The spray gun of a painting robot sits at the end of a tube. This part is the foot that joins the tube to the robot's tool flange. Heights count forward from the flange's face.

- Tool flange: 106 mm across, with a pilot bore 62 mm wide and 4 deep. On an 88 mm circle it has six M6 threads, the first at 0°, and a 6 mm dowel at 30°.
- Tube: 6061-T6, 70 mm outside and 60 inside, starting at +9 mm. The joint is permanent.
- A loose collar with a 106.2 mm bore slides over the foot. Its three set screws press on the foot's rim at +4.5 mm.
- Hoses pass through the middle and need 48 mm.
- Bending moment: up to 220 N m. The gun's angle must return after removal.
- Solvent and overspray. 400 a year.

An aluminium tube with a permanent joint points to welding, so the adapter is 6061-T6 as well. A spigot 59.6 mm across and 10 long centres the tube and backs the weld. The tube beside it sees 220,000 / 15,500 mm³ ≈ 14 MPa, which leaves room for metal softened by the heat.

The flange is 106 mm across, to match the tool flange and fill the collar, and 9 mm thick. From the tube to the M6 heads there are 4 mm, which limits the weld's size. The most loaded screw carries 4 × 220 / (6 × 0.088) ≈ 1.7 kN.

At the back, a 3 mm spigot of 61.96 mm enters the pilot bore. The dowel fixes the gun's angle. Its hole is drilled and reamed after welding, as the heat could shift it. The back face and its spigot keep 1 mm of stock until then, as the heat warps them too, and are turned true to the tube before the hole is made.

The piece is turned, with a 50 mm bore that lets the hoses pass freely.

The model, in build123d:

```python
"""Extension adapter. Heights count forward from a point on the axis 70 behind the tool flange's face."""

import math
from types import SimpleNamespace
from typing import NamedTuple
from build123d import *

FLIP = Rot(180, 0, 0)
EDGE = 0.5  # lead-in on turned edges, and the break on plates
SLIP = 0.02  # off a spigot's radius
DRILL_POINT = 118
PITCH = {3: 0.5, 4: 0.7, 5: 0.8, 6: 1, 8: 1.25, 10: 1.5, 12: 1.75, 14: 2, 16: 2, 20: 1.5, 25: 1.5, 32: 1.5}  # from M20: conduit threads, EN 60423
CLEAR = {3: 3.4, 4: 4.5, 5: 5.5, 6: 6.6, 8: 9, 10: 11, 12: 13.5, 14: 15.5, 20: 24}
PRESSURE_ANGLE = 20


class Holes(NamedTuple):
    """A pattern of holes. They go in along -z of `at`."""

    at: Location
    points: list
    d: float
    depth: float
    kind: str = "drill"  # drill, tap, ream, or bore with a flat floor
    through: bool = True
    counterbore: tuple = ()  # diameter, depth
    countersink: float = 0

    def places(self, lift=0):
        return [self.at * Pos(x, y, lift) for x, y in self.points]

    def cutter(self):
        r = self.d / 2
        core, beyond = {"drill": (r, 0), "bore": (0, 0), "ream": (r - (0.04 if self.d < 13 else 0.2), 0.6), "tap": (r - PITCH.get(self.d, 0) / 2, 3 * PITCH.get(self.d, 0))}[self.kind]
        side = [(r, EDGE)]
        if self.counterbore:
            wide, deep = self.counterbore
            side = [(wide / 2, EDGE), (wide / 2, -deep), (r, -deep)]
        if self.countersink:
            side = [(self.countersink / 2 + EDGE, EDGE), (r, r - self.countersink / 2)]
        side.append((r, -self.depth))
        if beyond and not self.through:
            side += [(core, -self.depth), (core, -self.depth - beyond)]
        tip = side[-1][1] - (0 if self.through else core / tan(DRILL_POINT / 2))
        return Solid.revolve(half_section([(0, EDGE), *side, (0, tip)], 0), 360, Axis.Z)


def sin(angle):
    return math.sin(math.radians(angle))


def cos(angle):
    return math.cos(math.radians(angle))


def tan(angle):
    return math.tan(math.radians(angle))


def polar(r, angle):
    return r * cos(angle), r * sin(angle)


def circle(count, r, start=0):
    return [polar(r, start + 360 * k / count) for k in range(count)]


def up(z):
    return Pos(0, 0, z)


def down(z):
    return Pos(0, 0, z) * FLIP


def turn(angle):
    return Rot(0, 0, angle)


def tapped(at, points, d, depth, through=False, countersink=0):
    return Holes(at, points, d, depth, "tap", through, countersink=countersink)


def reamed(at, points, d, depth, through=False):
    return Holes(at, points, d, depth, "ream", through)


def stepped(start, outside, inside=()):
    """The half section of a turned piece, from steps of (radius, height where it ends)."""
    sides = []
    for steps in (outside, inside or [(0, outside[-1][1])]):
        levels = [start, *(z for _, z in steps)]
        sides.append([point for (r, z), below in zip(steps, levels) for point in ((r, below), (r, z))])
    return [sides[1][0], *sides[0], *sides[1][:0:-1]]


def broken(profile, edge=EDGE, beyond=0, but=None):
    """A half section (r, z), counterclockwise, with its square outside corners chamfered."""
    points = []
    for a, b, c in zip(profile[-1:] + profile, profile, profile[1:] + profile[:1]):
        into, out = Vector(b) - Vector(a), Vector(c) - Vector(b)
        if edge and beyond < b[0] != but and min(into.length, out.length) >= 1.9 * edge and into.normalized().cross(out.normalized()).Z > 0.999:
            points += [tuple(Vector(b) - into.normalized() * edge)[:2], tuple(Vector(b) + out.normalized() * edge)[:2]]
        else:
            points.append(b)
    return points


def half_section(profile, edge=EDGE):
    return Face(Wire.make_polygon([(r, 0, z) for r, z in broken(profile, edge)]))


def machine(*features):
    """Cuts seats, keyseats and holes into the piece that is being built."""
    for feature in features:
        cutter = feature.cutter()
        add([cutter.moved(at) for at in feature.places()], mode=Mode.SUBTRACT)


def half_tooth(module, teeth, r, backlash, shift=0):
    """Half the angle that an involute tooth takes up at radius r, in degrees."""
    pitch = module * teeth / 2
    roll = math.acos(min(1, pitch * cos(PRESSURE_ANGLE) / r))
    at_pitch = (module * (math.pi / 2 + 2 * shift * tan(PRESSURE_ANGLE)) - backlash / 2) / (2 * pitch)
    return math.degrees(at_pitch + tan(PRESSURE_ANGLE) - math.radians(PRESSURE_ANGLE) - math.tan(roll) + roll)


def cut_teeth(gear):
    """Cuts the tooth spaces into the blank that is being built."""
    radii = [gear.r + (gear.shift + k) * gear.module for k in (-1.25, -0.85, -0.45, 0, 0.55, 1.1)]
    flank = [polar(r, half_tooth(gear.module, gear.teeth, r, gear.backlash, gear.shift)) for r in radii]
    other = [polar(r, 360 / gear.teeth - half_tooth(gear.module, gear.teeth, r, gear.backlash, gear.shift)) for r in radii]
    with BuildSketch(Plane.XY.offset(gear.start), mode=Mode.PRIVATE) as space:
        with BuildLine():
            Spline(flank)
            Line(flank[-1], other[-1])
            Spline(other)
            Line(other[0], flank[0])
        make_face()
    gap = Solid.extrude(space.sketch.face(), (0, 0, gear.end - gear.start))
    add([gap.moved(turn(360 * k / gear.teeth)) for k in range(gear.teeth)], mode=Mode.SUBTRACT)


def cut_keyways(width, reach, count, start, end):
    """Broaches evenly spaced keyways, the first along +x, through the piece that is being built."""
    with Locations((0, 0, start)), PolarLocations(0, count):
        Box(reach, width, end - start, align=(Align.MIN, Align.CENTER, Align.MIN), mode=Mode.SUBTRACT)


def turned(profile, *features, gear=None, keyway=None):
    with BuildPart() as piece:
        revolve(half_section(profile))
        if keyway:
            cut_keyways(*keyway, min(z for _, z in profile), max(z for _, z in profile))
        machine(*features)
        if gear:
            cut_teeth(gear)
    return piece.part


TOOL_FACE, TOOL_FLANGE_R, TOOL_CIRCLE_R = 70, 53, 44
TOOL_SCREWS = tapped(up(TOOL_FACE), circle(6, TOOL_CIRCLE_R), 6, 11, True)
TOOL_DOWEL = reamed(up(TOOL_FACE), [polar(TOOL_CIRCLE_R, 30)], 6, 7)  # on the screws' circle, clear of the extension's weld
EXTENSION = SimpleNamespace(r=35, bore=30, start=TOOL_FACE + 9, end=320, plug=20, cap=7)
ADAPTER = stepped(TOOL_FACE - 3, [(31 - SLIP, TOOL_FACE), (TOOL_FLANGE_R, EXTENSION.start), (EXTENSION.bore - 0.2, EXTENSION.start + 10)], [(25, EXTENSION.start + 10)])
ADAPTER_HOLES = [Holes(up(EXTENSION.start), TOOL_SCREWS.points, CLEAR[6], 9), reamed(down(TOOL_FACE), [(x, -y) for x, y in TOOL_DOWEL.points], 6, 9, True)]

result = turned(ADAPTER, *ADAPTER_HOLES)
```
